Wanted: the lug through which a cylinder pushes the tilting fork carrier of a reach truck. A pair stands on the carrier's back, one on each side of the cylinder's rod: 600 a year.

Origin: the pin's centre. The carrier's rear face is 55.3 ahead. A fixed plate stands 40.6 behind, and at full downward tilt the lug swings 11.5 toward it. The pin is 24.98 in diameter. The lug's inner face lies 21 from the rod's axis, and the pin offers 19.5 of length for it.

The carrier swings about an axis 220 above, from 3° down to 4° up, while the rod moves in a straight line. Their distance along the lug therefore changes by about 0.5, and the pin must not jam. The cylinder pushes each lug forward with up to 45 kN. The load never pulls it back, but the cylinder does, with up to 34 kN on each lug, when it tilts the lowered forks' tips onto the floor.

The greatest force pushes toward the carrier, so most of the steel belongs in front of the pin. There the lug has 42 mm of solid plate up to its weld. Behind the pin 11 mm is enough for the pull of 34 kN: as a beam across the slot, clamped at both ends, it bends with 34,000 × 27 / 8 = 115,000 N mm, which makes about 290 MPa in a section of 11.2 × 19.05, and the plate yields at 345. This short end keeps more than 4 mm from the fixed plate at full downward tilt.

It is cut from 19.05 mm S355 plate, welded on and painted with its bearing faces masked. Over the pin's full width the pressure is 45,000 / (25 × 19) = 95 MPa, which plain structural steel takes. But the slot's front wall is flat for 1.4 mm, so a new pin touches it on a line. At full force it presses itself in by about 0.05 mm, until it bears on some 2.4 mm at about 1,000 MPa, where the steel stops giving way. That adds as much to the play in tilt, and wear adds more.

Instead of a round hole it has an upright slot, 25.6 wide and 27 high. That gives the pin 1 mm of freedom each way, up and down, about twice what the swing uses, but only 0.6 mm of play in the direction of tilt. The outline widens from 52 mm at the tip to 72 mm at the carrier, for a longer weld.

The part in FreeCAD (millimetres):

```python
"""Push lug. The pin's centre lies at x = 1408, y = 130; x runs toward the carrier, y up and z through the plate."""

import FreeCAD as App
import Part
from FreeCAD import Vector

T19 = 19.05
AXLE_D = 25
TILT_X = 1408
TILT_Z = 350
TILT_ARM = 220
TILT_PIN = (TILT_X, TILT_Z - TILT_ARM)
SHIFTER_X = 1514
HOOK = (65, 30, 8)
PAD = (22, 700, 6)
TILT_PLATE_X = SHIFTER_X - HOOK[0] + HOOK[2] + PAD[2] + 0.3


def slot(centre, size):
    """An upright slot face, size[0] wide and size[1] high overall."""
    x, y = centre
    r = size[0] / 2
    h = size[1] / 2 - r
    a, b = Vector(x + r, y - h, 0), Vector(x + r, y + h, 0)
    c, d = Vector(x - r, y + h, 0), Vector(x - r, y - h, 0)
    return Part.Face(Part.Wire([
        Part.LineSegment(a, b).toShape(),
        Part.Arc(b, Vector(x, y + h + r, 0), c).toShape(),
        Part.LineSegment(c, d).toShape(),
        Part.Arc(d, Vector(x, y - h - r, 0), a).toShape(),
    ]))


x, z = TILT_PIN
corners = [(TILT_PLATE_X, z - 36), (TILT_PLATE_X, z + 36), (x - 24, z + 26), (x - 24, z - 26)]
outline = Part.makePolygon([Vector(*c, 0) for c in corners + corners[:1]])
lug = Part.Face(outline).extrude(Vector(0, 0, T19))

# Round the two upright edges at the pin's end
ends = [e for e in lug.Edges
        if abs(e.CenterOfMass.x - (x - 24)) < 0.01 and abs(e.CenterOfMass.z - T19 / 2) < 0.01]
lug = lug.makeFillet(20, ends)

result = lug.cut(slot(TILT_PIN, (AXLE_D + 0.6, AXLE_D + 2)).extrude(Vector(0, 0, T19)))
Part.show(result)
```
